- Keeps rain out of a camera head between its shell and its removable rear cover.
- Datum: centre of the opening; x across, z up.
- The shell's recess is 75.6 mm wide and at least 61 mm high, with corners rounded to about 3 mm. Its ledge leaves a 69 x 54.4 mm opening.
- In the corners the ledge widens to pads round four 2.2 mm screws at (±33, ±25); the pads begin at x = ±29 and z = ±21.
- With the cover seated, ledge and cover are 1 mm apart.
- The cover is thin plastic held only at the corners, so the seal must not push hard.
- It is opened for service now and then; -10 to 45 °C.
- 150 a year.

A soft seal is needed, because a thin cover held at four corners would bow between them over hard rubber. Closed-cell foam takes little force and does not soak up water.

The sheet is 1.5 mm thick. In the 1 mm gap it is squeezed by a third, which takes up the roughness and small warp of both plastic parts.

The outline is 75 x 60.4 mm, so it drops into the recess with 0.3 mm a side across the width. Its band is 3 mm wide along all four edges and follows the ledge. At the corners it spreads over the pads and surrounds each screw in a 2.5 mm hole, so water that creeps along a screw meets foam as well.

It is one closed ring, cut by laser from sheet. Strips of tape would leave joints at the corners, where the leak paths are.

CAD program (CadQuery, mm):

```python
"""Head gasket, drawn flat: the brief's z is Y here, and the thickness runs up from Z = 0."""

import math
import cadquery as cq


def corners(x, y):
    return [(x, y), (-x, y), (-x, -y), (x, -y)]


TAPPING_CLEAR = 2.5
BACK_SCREWS = corners(25, 33)
BACK_GASKET = (75, 60.4, 1.5)
BACK_OPENING = (69, 54.4)


def back_opening():
    """What the gasket's ledge and the screw bosses leave open."""
    bosses = (
        cq.Workplane("XY")
        .pushPoints([(x + math.copysign(5, x), z + math.copysign(5, z)) for z, x in BACK_SCREWS])
        .rect(18, 18)
        .extrude(BACK_GASKET[2])
        .edges("|Z")
        .fillet(3)
    )
    return cq.Workplane("XY").rect(*BACK_OPENING).extrude(BACK_GASKET[2]).cut(bosses)


gasket = (
    cq.Workplane("XY")
    .rect(*BACK_GASKET[:2])
    .extrude(BACK_GASKET[2])
    .edges("|Z")
    .fillet(3)
    .cut(back_opening())
    .faces(">Z")
    .workplane(origin=(0, 0, 0))
    .pushPoints([(x, z) for z, x in BACK_SCREWS])
    .hole(TAPPING_CLEAR)
)

result = gasket
```
